A toy robot sees a hand in front of its hip by infrared light. This window covers the sensors and should look black from outside. Positions in mm: x from the robot's middle, y forward of its axis, z above the floor.
- Opening in the 2 mm hip shell: 39 wide, 16 high, rounded, z 80 to 96. The skin there is about 53 forward.
- Two posts for 2.6 mm screws, faces 43 forward, at x ±13, z 102. Screws come from behind and also hold a baffle and the sensor board.
- Emitters at x ±11 and a receiver at x 0, z 88, at 940 nm. Each looks through a baffle tube that ends on the window; the bores of neighbouring tubes are 3.3 apart there.
- Light reflected inside the window must not reach the receiver.
- 50,000 a year; children will poke it.

The window has to stop visible light and pass 940 nm, and survive fingers. Polycarbonate with a black dye that is clear to infrared does all three, moulded in a polished mould. Carbon black would blind the receiver, and a plain smoked tint would let the sensors show.

The pane's thickness follows from the stray light. A ray that reflects off the outer face comes back at most 2 × t × tan 39° to the side. At 1.5 mm that is 2.4 mm, less than the 3.3 mm between the bores. At 2 mm it would be 3.2 mm, with almost nothing to spare.

The pane follows the curve of the hip, 0.2 mm under its skin, and keeps 0.15 mm from the edge of the opening. Behind it a rim 1.3 mm thick reaches back to two tabs, 7 mm wide, which lie on the screw posts. The tabs are above the opening, so no screw stands in front of a sensor. Everything draws along y, without side actions.

The model, in FreeCAD:

```python
"""Sensor window, where it sits in the robot. The front faces -y here, so 43 forward is y = -43."""

import math
import FreeCAD as App
import Part
from FreeCAD import Vector

LEFT, RIGHT = 1, -1  # the robot's own sides, along x
FRONT = -1
SIDES = (LEFT, RIGHT)
Y = Vector(0, 1, 0)
WALL = 2.0
THIN = 1.5
SLOPE = math.tan(math.radians(0.7))  # least draft
PLAY = 0.15
BIG = (2.6, 2.1, 2.9, 5.4)
HIP = ((52, 64, 55.5, 2.1), (75, 63.5, 54.5, 2.1), (97, 61.5, 52, 2.1), (124, 56.5, 48, 2.1), (152, 49.5, 43, 2.1), (160, 47.3, 41.4, 2.1))
WINDOW = [(0, 80), (9, 80.7), (16, 84), (19.5, 91), (17, 95.3), (9, 96), (0, 96)]
WINDOW_BACK = -41.5
WINDOW_SCREWS = [(side * 13, 102) for side in SIDES]
PANE_INSET = 1.7  # the window's inner face under the hip's skin


def sin(degrees):
    return math.sin(math.radians(degrees))


def cos(degrees):
    return math.cos(math.radians(degrees))


def mirrored(half):
    return half + [(-x, z) for x, z in half[-2:0:-1]]


def loop(points, parameters):
    curve = Part.BSplineCurve()
    curve.interpolate(Points=points, PeriodicFlag=True, Parameters=parameters)
    return Part.Wire([curve.toShape()])


def prism(half, y0, y1, grow=0.0):
    """A smooth symmetric outline (x, z), grown by grow at y0 and drawn to y1."""
    points = [Vector(x, 0, z) for x, z in mirrored(half)]
    following = points[1:] + points[:1]
    normals = []
    for before, p, after in zip(points[-1:] + points[:-1], points, following):
        tangent = (after - p).normalize() + (p - before).normalize()
        normals.append(Y.cross(tangent).normalize())
    steps = [0.0]
    for p, after in zip(points, following):
        steps.append(steps[-1] + (after - p).Length)
    outlines = []
    for y, out in ((y0, grow), (y1, grow + 1.5 * SLOPE * abs(y1 - y0))):
        outlines.append(loop([p + n * out + Y * y for p, n in zip(points, normals)], steps))
    return Part.makeLoft(outlines, True, True)


def eased(rows, step):
    """Rows at even steps, on curves that pass through the given ones and never overshoot them."""
    spans = [math.hypot(b[0] - a[0], max(abs(v - u) for u, v in zip(a[1:3], b[1:3]))) for a, b in zip(rows, rows[1:])]
    rates = [[(v - u) / h for u, v in zip(a, b)] for a, b, h in zip(rows, rows[1:], spans)]
    slopes = [rates[0], *([2 * p * q / (p + q) if p * q > 0 else 0 for p, q in zip(a, b)] for a, b in zip(rates, rates[1:])), rates[-1]]
    out, count = [], round(sum(spans) / step)
    for i in range(count + 1):
        s, k = i * sum(spans) / count, 0
        while k < len(spans) - 1 and s > spans[k]:
            s, k = s - spans[k], k + 1
        t, h = s / spans[k], spans[k]
        out.append([(1 + 2 * t) * (1 - t) ** 2 * a + t * (1 - t) ** 2 * h * p + t * t * (3 - 2 * t) * b + t * t * (t - 1) * h * q
                    for a, b, p, q in zip(rows[k], rows[k + 1], slopes[k], slopes[k + 1])])
    return out


def skin(rows, inset, seam, step):
    """A smooth body lofted through rows, inset under its skin; seam is the bearing at which its sections close."""
    count, grid, sections = 24, [], []
    turns = [seam + 360 * k / count for k in range(count)]
    for z, width, depth, full in eased(rows, step):
        reach = [(abs(cos(t)) ** full + abs(sin(t)) ** full) ** (-1 / full) for t in turns]
        grid.append([Vector(width * r * cos(t), depth * r * sin(t), z) for t, r in zip(turns, reach)])
    for i, ring in enumerate(grid):
        below, above = grid[max(i - 1, 0)], grid[min(i + 1, len(grid) - 1)]
        points = []
        for k, p in enumerate(ring):
            normal = (ring[(k + 1) % count] - ring[k - 1]).cross(above[k] - below[k]).normalize()
            points.append(p - normal * inset)
        if i in (0, len(grid) - 1):
            level = sum(q.z for q in points) / count
            points = [Vector(p.x, p.y, level) for p in points]
        sections.append(loop(points, [float(k) for k in range(count + 1)]))
    return Part.makeLoft(sections, True, False, False, 8)


def hip_body(inset, half):
    return skin(HIP, inset, -90 * half, 12)


def window_prism(grow):
    return prism(WINDOW, -56, WINDOW_BACK, grow)


def add_window_tabs(body, y):
    for x, z in WINDOW_SCREWS:
        tab = Part.makeBox(7, y[1] - y[0], 10.8, Vector(x - 3.5, y[0], z - 7.3))
        body = body.fuse(tab).removeSplitter()
        body = body.cut(Part.makeCylinder(BIG[2] / 2, WALL, Vector(x, y[0], z), Y))
    return body


part = window_prism(-PLAY).common(hip_body(0.2, FRONT))
part = add_window_tabs(part, (WINDOW_BACK - THIN, WINDOW_BACK))
part = part.cut(prism(WINDOW, -56, WINDOW_BACK + 1, -PLAY - 1.3).common(hip_body(PANE_INSET, FRONT)))

result = part.removeSplitter()
Part.show(result)
```
